Across a drawing machine, between two end plates 366 mm apart, runs a beam that is also the track for the pen carriage: four V-edged wheels, 24 mm across, roll along its front and rear with their axes 20 mm from its centre line. A 6 mm wide belt must lie along the rear, inside the wheels' path, and a 4 mm stop finger travels along the top. Each end takes one M5 screw on the centre line and a 2 mm spring pin 7.7 mm behind and 7.7 mm below it; the carriage weighs 8 N and the beam may sag 0.05 mm at most, with 1,000 wanted a year.

Wheels, belt and finger each want a groove, and a stock 20 x 20 V-slot profile in 6063-T6 has one on every side. Buying it makes the whole track a sawn length of 366 mm; all further work is at the ends.

Stiffness is ample. The section has about 6,700 mm⁴, so 8 N at mid-span gives 8 x 366³ / (48 x 70,000 x 6,700) = 0.02 mm.

The profile's core is tapped M5, 12 mm deep, at both ends. One central screw would let the beam turn under the carriage's overhang, so a 2 mm hole, 10 mm deep, takes the pin. It sits in the solid corner between two grooves, with about 1.2 mm of metal round it, so it must be drilled in a jig.

Black anodising gives the wheels a hard surface.

The part in FreeCAD (millimetres):

```python
"""Beam."""

import FreeCAD as App
import Part
from FreeCAD import Vector

UPRIGHT_X = 183
BEAM = 20
BEAM_CORE = 4.2
BEAM_CORNER = 1.5
BEAM_THREAD = 12
GROOVE_FLOOR, GROOVE_LIP = 3.9, 8.2
GROOVE = [(GROOVE_FLOOR, 2.85), (6.55, 5.5), (GROOVE_LIP, 5.5), (GROOVE_LIP, 3.2), (8.4, 3.2), (BEAM / 2, 4.8)]
BEAM_PIN = 2
BEAM_PIN_L = 10
BEAM_PIN_AT = 7.7
SIDES = (-1, 1)

X = Vector(1, 0, 0)
LENGTH = 2 * UPRIGHT_X

beam = Part.makeBox(LENGTH, BEAM, BEAM, Vector(-UPRIGHT_X, -BEAM / 2, -BEAM / 2))
beam = beam.makeFillet(BEAM_CORNER, [e for e in beam.Edges if e.Length > LENGTH / 2])

outline = [(u, -v) for u, v in GROOVE] + GROOVE[::-1]
points = [Vector(-UPRIGHT_X, u, v) for u, v in outline]
groove = Part.Face(Part.makePolygon(points + points[:1])).extrude(X * LENGTH)
for i in range(4):
    beam = beam.cut(groove.rotated(Vector(0, 0, 0), X, i * 90))

beam = beam.cut(Part.makeCylinder(BEAM_CORE / 2, LENGTH, Vector(-UPRIGHT_X, 0, 0), X))
for s in SIDES:
    inward = Vector(-s, 0, 0)
    beam = beam.cut(Part.makeCylinder(5 / 2, BEAM_THREAD, Vector(s * UPRIGHT_X, 0, 0), inward))
    beam = beam.cut(
        Part.makeCylinder(BEAM_PIN / 2, BEAM_PIN_L, Vector(s * UPRIGHT_X, BEAM_PIN_AT, -BEAM_PIN_AT), inward)
    )

result = beam.removeSplitter()
Part.show(result)
```
